The floor plate of a slide-in wafer coating module carries all its other units, which weigh about 44 kg of the 65 kg allowed, and lies 5 mm above the shelf on two runners 600 mm apart. From the middle of its front edge, in mm right and back, it locates a spindle frame at (−20, 340), with a 105.92 mm spigot 1.7 mm long and M5 threads on a 113 mm circle; a lift cylinder at (−20, 432) between 8 mm guide rods at (−52, 428) and (12, 428); a scan bed on 5 mm dowels at (±200, 16); posts with M6 threads at (±332.5, 30) and (±332.5, 92); deck pillars at (±315, 136), (±315, 348), (±315, 560), (−130, 136), (90, 136) and (−45, 560); a camera pillar at (−239, 508); and an amplifier at (236, 430). It also has M3 threads for two rinse tees at (−110, 276) and (−150, 236), and M4 threads for the stay of the electrical box hinged in front, at (60, 10) from below, and for earth screws at (275, 535), (190, 535) and (293, 338). Skirt panels close its edges, 680 mm apart across and 580 mm in depth; we need 200 a year, and our mills reach 500 mm across.

Weight settles the material. At 680 × 580 × 10 mm the plate holds 3.94 dm³: 10.6 kg in aluminium 6061-T6, but 31 kg in steel, where only 21 kg are left. It is wider than our mills reach, so I buy ground plate, keep its faces and have it routed. The edge holes are tapped in a jig.

With 638 N spread over the 600 mm between the runners, it sags 5FL³/384EI = 0.5 mm before deck and panels help. The thickness also leaves 3 mm of metal on each side of the M4 threads in the edges.

The spindle frame drops into a 106 mm recess 2 mm deep, the guide rods stand in seats 3 mm deep, and two pressed dowels place the scan bed. Their positions therefore don't depend on screw clearance. Screws that come up through the plate have counterbored heads, so the runners lie flat across them.

The part in build123d (millimetres):

```python
"""Base. The origin lies on the shelf, 100 mm in front of the middle of the plate's front edge; x runs right, y back and z up."""

from math import atan2, cos, degrees, radians, sin
from build123d import *

UP = (0, 0, 1)
DOWN = (0, 0, -1)
FRONT = (0, -1, 0)
BACK = (0, 1, 0)
SIDES = (-1, 1)
CUT = Mode.SUBTRACT
STANDING = (Align.CENTER, Align.CENTER, Align.MIN)


def grid(xs, ys, zs):
    """Every point that the three coordinates, or lists of coordinates, give."""
    xs, ys, zs = (v if isinstance(v, (tuple, list)) else (v,) for v in (xs, ys, zs))
    return [(x, y, z) for x in xs for y in ys for z in zs]


def pair(half, centre=0):
    return (centre - half, centre + half)


def row(count, pitch, centre=0):
    return [centre + (k - (count - 1) / 2) * pitch for k in range(count)]


def circle(d, count, start, z):
    return [(d / 2 * cos(radians(start + k * 360 / count)), d / 2 * sin(radians(start + k * 360 / count)), z) for k in range(count)]


def moved(points, x=0, y=0, z=0):
    return [(p[0] + x, p[1] + y, p[2] + z) for p in points]


def through(place, points):
    """Points given in a place's coordinates, as they lie outside it."""
    return [tuple((place * Pos(*p)).position) for p in points]


CLEAR = {2: 2.2, 3: 3.4, 4: 4.5, 5: 5.5, 6: 6.6}
COUNTERBORE = {2: 4, 3: 6.5, 4: 8, 5: 10, 6: 11}
SINK = {3: 3.5, 4: 4.5, 5: 5.5, 6: 6.5}  # its depth
TIGHT = 0.02
HALF = 340
FLOOR = 5  # underside of base and box
BASE_T = 10
BASE_TOP = FLOOR + BASE_T
BASE_Y = (100, 680)
CUP_X, CUP_Y = -20, 440  # the wafer's axis
PANEL_T = 1.5
POST_T = 15
POST_X = HALF - POST_T / 2
DECK_Z = 100
DECK_TOP = DECK_Z + PANEL_T
RUNNER_X = 300
RUNNER_SCREW_Y = (150, 390, 630)
EDGE_Z = FLOOR + BASE_T / 2
POST_SCREWS = grid(pair(POST_X), (130, 192), FLOOR)
WALL_BASE_SCREWS = grid(row(5, 135), BASE_Y[0], EDGE_Z)
SIDE_BASE_Y = (280, 460, 640)
REAR_BASE_X = row(4, 170)
AMPLIFIER_AT = (236, 530, BASE_TOP)
AMPLIFIER_LUG = 80
EARTH_SCREWS = grid((275, 190), 635, BASE_TOP) + [(293, 438, BASE_TOP)]  # for the inlet, the amplifier and the box
FRAME_SPIGOT = 106
SPIGOT_H = 2
FRAME_BOLTS = (113, 4, 45)
PIN_STROKE = 50
PIN_CYLINDER = dict(bore=20, stroke=PIN_STROKE, side=35.5, length=87, pitch=22, screw=5, rod=10, out=6, tip=6)  # ISO 21287
PIN_CYLINDER_Y = 92
GUIDE_X = 32
GUIDE_Y = 88
GUIDE_D = 8
GUIDE_SEAT = 3
BED_T = 8
BED_TOP = BASE_TOP + BED_T
BED_SCREWS = grid(row(3, 290), 116, BED_TOP) + grid((-180, 0, 180), 204, BED_TOP)
BED_DOWELS, BED_DOWEL_D, BED_DOWEL_SEAT = grid(pair(200), 116, BASE_TOP), 5, 6
DECK_PILLARS = grid(pair(315), (236, 448, 660), BASE_TOP) + grid(pair(110, CUP_X), 236, BASE_TOP) + [(-45, 660, BASE_TOP)]
RINSE_TEES = [(-110, 385, BASE_TOP), (-150, 345, BASE_TOP)]
TEE_EYE = (0, -9, 4)
SCOPE_AT = (-255, 620, DECK_TOP)
SCOPE_PLACE = Pos(*SCOPE_AT) * Rot(0, 0, degrees(atan2(CUP_Y - SCOPE_AT[1], CUP_X - SCOPE_AT[0])))
SCOPE_FOOT_SCREWS = grid(20, 0, 0)
BASE_PILLARS = DECK_PILLARS + moved(through(SCOPE_PLACE, SCOPE_FOOT_SCREWS), z=BASE_TOP - DECK_TOP)
STAY_BASE = (60, 110)


def facing(point, way):
    """The place at a point whose z axis looks along way."""
    return Plane(origin=point, z_dir=way).location


def block(x, y, z, mode=Mode.ADD):
    with Locations((min(x), min(y), min(z))):
        Box(*(abs(b - a) for a, b in (x, y, z)), align=Align.MIN, mode=mode)


def bosses(d, points, way, length, mode=Mode.ADD):
    with Locations(*[facing(p, way) for p in points]):
        Cylinder(d / 2, length, align=STANDING, mode=mode)


def holes(d, points, way, depth):
    bosses(d, points, way, depth, CUT)


def counterbores(thread, points, way, depth, sink=None):
    holes(CLEAR[thread], points, way, depth)
    holes(COUNTERBORE[thread], points, way, sink or SINK[thread])


def on_cup(points):
    return moved(points, CUP_X, CUP_Y)


def square(pitch, z, y=0):
    return grid(pair(pitch / 2), pair(pitch / 2, y), z)


with BuildPart() as base:
    block(pair(HALF), BASE_Y, (FLOOR, BASE_TOP))
    counterbores(6, POST_SCREWS, UP, BASE_T)
    counterbores(5, moved(BASE_PILLARS, z=-BASE_T) + on_cup(circle(*FRAME_BOLTS, FLOOR) + square(PIN_CYLINDER["pitch"], FLOOR, PIN_CYLINDER_Y)), UP, BASE_T)
    counterbores(4, on_cup(grid(pair(GUIDE_X), GUIDE_Y, FLOOR)), UP, BASE_T)
    holes(GUIDE_D, on_cup(grid(pair(GUIDE_X), GUIDE_Y, BASE_TOP)), DOWN, GUIDE_SEAT)
    holes(FRAME_SPIGOT, [(CUP_X, CUP_Y, BASE_TOP)], DOWN, SPIGOT_H)
    holes(BED_DOWEL_D - TIGHT, BED_DOWELS, DOWN, BED_DOWEL_SEAT)
    holes(5, moved(BED_SCREWS, z=-BED_T), DOWN, BASE_T)
    holes(3, moved(RINSE_TEES, *TEE_EYE[:2]), DOWN, BASE_T)
    holes(4, grid(pair(RUNNER_X), RUNNER_SCREW_Y, FLOOR) + grid(AMPLIFIER_AT[0], pair(AMPLIFIER_LUG, AMPLIFIER_AT[1]), FLOOR) + [(*STAY_BASE, FLOOR)], UP, BASE_T)
    holes(4, EARTH_SCREWS, DOWN, BASE_T)
    holes(4, WALL_BASE_SCREWS, BACK, 10)
    holes(4, grid(REAR_BASE_X, BASE_Y[1], EDGE_Z), FRONT, 11)
    for side in SIDES:
        holes(4, grid(side * HALF, SIDE_BASE_Y, EDGE_Z), (-side, 0, 0), 11)

result = base.part
```
